Rain cover for a drone's four-hook release rack. Origin: the rack's middle at pin height; x lengthwise, z up.

- It rests on two bars, tops at z = 39, with M3 threads at (±78, ±14). From the bars, 8 mm square posts rise at (±78, ±25).
- Beam and servos, with the servos' arms and links, stay within y = −35 to 16, below z = 31. Beyond x = ±144 the beam's top slopes at 45° to z = 9; its ends and outer latches, y = −27 to 10, run on past the cover.
- It carries a circuit board, 88 x 44 mm, at z = 38 on screws at (±39, ±17). The board is serviced from above through a mouth at z = 58, which a separate lid closes with screws at (±49, 0).
- It also holds a 12 mm cable gland at (108, 14), and on the +y side a 6 mm switch at x = 0 and a 7 mm button at x = −26.

The loads hang out below. 120 a year.

This cover has a board seat, a gland, two switches, four post holes and cut-out ends. Formed sheet would need most of that glued in, and a mould would not pay at 120 a year. Sintered PA12 gives it in one piece, printed standing on end.

It is a shell with 1.4 mm walls, 332 mm long and 88 mm wide, open below for the hooks. Flanks and the roof's edges are rounded to shed water; the roof itself is flat. In the middle a turret rises to z = 58. It is open on top, so the board and its plugs are reached without taking the hood off.

Material is added only where something is fixed: pillars down to the bars under the four screws, ledges with 1.8 mm pilot holes for the board's tapping screws, 3 mm pads behind the switches and 3.5 mm under the gland. The posts pass through 9 mm square holes. These leave 0.5 mm open round each post, flush with the flat roof, where rain would get in. So a bead of silicone, 3 mm wide, closes each gap once the hood is screwed down. It is a neutral-cure grade, which gives off no acid to corrode the board's copper. The beads are cut before the hood is taken off, and laid anew afterwards. Each end has an opening 40 mm wide, up to z = 17, for beam and latch.

CAD program (CadQuery, mm):

```python
"""Rack hood. Its turret is open, so that the release board and its plugs are reached from above."""

import math
import cadquery as cq

CLEAR = {3: 3.4, 4: 4.5}
CORNERS = [(-1, -1), (1, -1), (1, 1), (-1, 1)]
TAPPING_PILOT = 1.8
SKIN_T = 1.4
HOOD = [(-25, -166, 166, 44, 6, 6), (-10, -166, 166, 44, 6, 6), (5, -166, 166, 44, 6, 6), (19, -162, 162, 44, 6, 6), (31, -152, 152, 43, 6, 6),
        (41, -137, 137, 40, 6, 6), (46, -122, 122, 34, 6, 6)]
TURRET = [(36, -56, 56, 33, 6, 6), (48, -55, 55, 33, 6, 6), (59, -54, 54, 32, 6, 6), (67, -51, 51, 30, 6, 6), (70, -46, 46, 26, 6, 6)]
HANGER_X, HANGER_Y, HANGER_T = 78, 25, 8
BEAM_H = 40
BEAM_BOTTOM = -9
BEAM_TOP = BEAM_BOTTOM + BEAM_H
BEAM_SHOULDER = 144
HOOD_BOTTOM, HOOD_SCREW_Y = -10, 14
GLAND_AT = (108, 14, 47)
GLAND_D = 12
GLAND_SEAT = 3.5
LID_Z = 58
LID_SCREWS = (-49, 49)
RELEASE_Z = 38
RELEASE_SCREWS = [(x, y) for x in (-39, 39) for y in (-17, 17)]
PANEL_Y = 44.5
PANEL_Z = 16
PANEL_T = 3
TOGGLE_X, TOGGLE_D, BUTTON_X, BUTTON_D = 0, 6, -26, 7
Y = cq.Vector(0, 1, 0)


def level(z):
    return cq.Workplane("XY", origin=(0, 0, z))


def gland(d):
    return cq.Workplane("XY", origin=GLAND_AT).circle(d / 2).extrude(-GLAND_SEAT)


def switch(x, d):
    return cq.Workplane("XZ", origin=(x, PANEL_Y, PANEL_Z)).circle(d / 2).extrude(PANEL_T)


def ring(z, front, rear, half, front_n, rear_n, slope=0, inset=0):
    """Points round a plan outline: fullness 2 is an ellipse, 6 nearly a rectangle."""
    points, count = [], 32
    for k in range(count):
        c, s = math.cos(2 * math.pi * k / count), math.sin(2 * math.pi * k / count)
        n = rear_n if c > 0 else front_n
        r = (abs(c) ** n + abs(s) ** n) ** (-1 / n)
        x = (front + rear) / 2 + ((rear - front) / 2 - inset) * r * c
        points.append(cq.Vector(x, (half - inset) * r * s, z + x * math.tan(math.radians(slope))))
    return points


def closed(points):
    return cq.Wire.assembleEdges([cq.Edge.makeSpline(points, periodic=True, parameters=list(range(len(points) + 1)))])


def faired(rows):
    """Rows at even steps, on curves that pass through the given ones and don't overshoot."""
    steps = [math.hypot(b[0] - a[0], max(abs(v - u) for u, v in zip(a[1:4], b[1:4]))) for a, b in zip(rows, rows[1:])]
    rates = [[(v - u) / step for u, v in zip(a, b)] for a, b, step in zip(rows, rows[1:], steps)]
    slopes = [rates[0], *([2 * p * q / (p + q) if p * q > 0 else 0 for p, q in zip(a, b)] for a, b in zip(rates, rates[1:])), rates[-1]]
    count, out = math.ceil(sum(steps) / min(steps)), []
    for i in range(count + 1):
        run, k = i * sum(steps) / count, 0
        while k < len(steps) - 1 and run > steps[k]:
            run, k = run - steps[k], k + 1
        t = run / steps[k]
        out.append([(1 + 2 * t) * (1 - t) ** 2 * a + t * t * (3 - 2 * t) * b + steps[k] * t * (1 - t) * ((1 - t) * p - t * q)
                    for a, b, p, q in zip(*rows[k:k + 2], *slopes[k:k + 2])])
    return out


def skin(rows, wall=0):
    """The solid through the rows, or the room that a wall leaves inside it."""
    rings, wires = [ring(*row) for row in faired(rows)], []
    for i, points in enumerate(rings):
        below, above, count = rings[max(i - 1, 0)], rings[min(i + 1, len(rings) - 1)], len(points)
        normals = [(points[(k + 1) % count] - points[k - 1]).cross(above[k] - below[k]).normalized() for k in range(count)]
        if i in (0, len(rings) - 1):
            cap = (points[0] - points[count // 2]).cross(Y).normalized() * (1 if i else -1)
            normals = [(normal + cap) * (1 / (1 + normal.dot(cap))) for normal in normals]
        wires.append(closed([at - normal * wall for at, normal in zip(points, normals)]))
    return cq.Solid.makeLoft(wires)


RACK_PLATE_SCREWS = [(a * HANGER_X, b * HANGER_Y) for a, b in CORNERS]

roof, bar = HOOD[-1][0], BEAM_TOP + HANGER_T
screws = [(a * HANGER_X, b * HOOD_SCREW_Y) for a, b in CORNERS]

room = (
    cq.Workplane(obj=skin(HOOD, SKIN_T))
    .union(cq.Workplane(obj=skin(TURRET, SKIN_T)))
    .cut(level(bar).pushPoints(screws).circle(4).extrude(roof))
)
for x in sorted({x for x, y in RELEASE_SCREWS}):  # ledges for the board
    room = room.cut(level(RELEASE_Z - 6).center(x, 0).rect(4, 2 * PANEL_Y).extrude(3))
room = room.cut(level(RELEASE_Z).pushPoints(RELEASE_SCREWS).circle(3).extrude(-6))
for x in LID_SCREWS:
    inner, outer = x - math.copysign(3, x), 1.2 * x
    room = room.cut(level(LID_Z - 7).center((inner + outer) / 2, 0).rect(abs(outer - inner), 6).extrude(7))
room = room.cut(gland(22))
for x in (TOGGLE_X, BUTTON_X):
    room = room.cut(switch(x, 16))

part = (
    cq.Workplane(obj=skin(HOOD))
    .union(cq.Workplane(obj=skin(TURRET)))
    .cut(level(HOOD_BOTTOM).rect(400, 200).extrude(-30))
    .union(gland(22))
)
for x in (TOGGLE_X, BUTTON_X):
    part = part.union(switch(x, 16))
part = part.cut(room).cut(level(LID_Z).rect(400, 200).extrude(30))

for side in (-1, 1):  # the outer latches stand out of its ends
    part = part.cut(
        cq.Workplane("YZ", origin=(side * BEAM_SHOULDER, -8, HOOD_BOTTOM))
        .rect(40, 54)
        .extrude(side * 30)
        .edges("|X")
        .fillet(6)
    )

# the posts' holes, sealed with silicone once the hood is screwed down
part = part.cut(
    level(BEAM_TOP)
    .pushPoints(RACK_PLATE_SCREWS)
    .rect(HANGER_T + 1, HANGER_T + 1)
    .extrude(roof)
    .edges("|Z")
    .fillet(0.5)
)

part = (
    part.cut(level(bar).pushPoints(screws).circle(CLEAR[3] / 2).extrude(roof - bar))
    .cut(level(RELEASE_Z).pushPoints(RELEASE_SCREWS).circle(TAPPING_PILOT / 2).extrude(-7))
    .cut(level(LID_Z).pushPoints([(x, 0) for x in LID_SCREWS]).circle(TAPPING_PILOT / 2).extrude(-7))
    .cut(gland(GLAND_D + 0.4))
)
for x, d in ((TOGGLE_X, TOGGLE_D), (BUTTON_X, BUTTON_D)):
    part = part.cut(switch(x, d + 0.3))

result = part
```
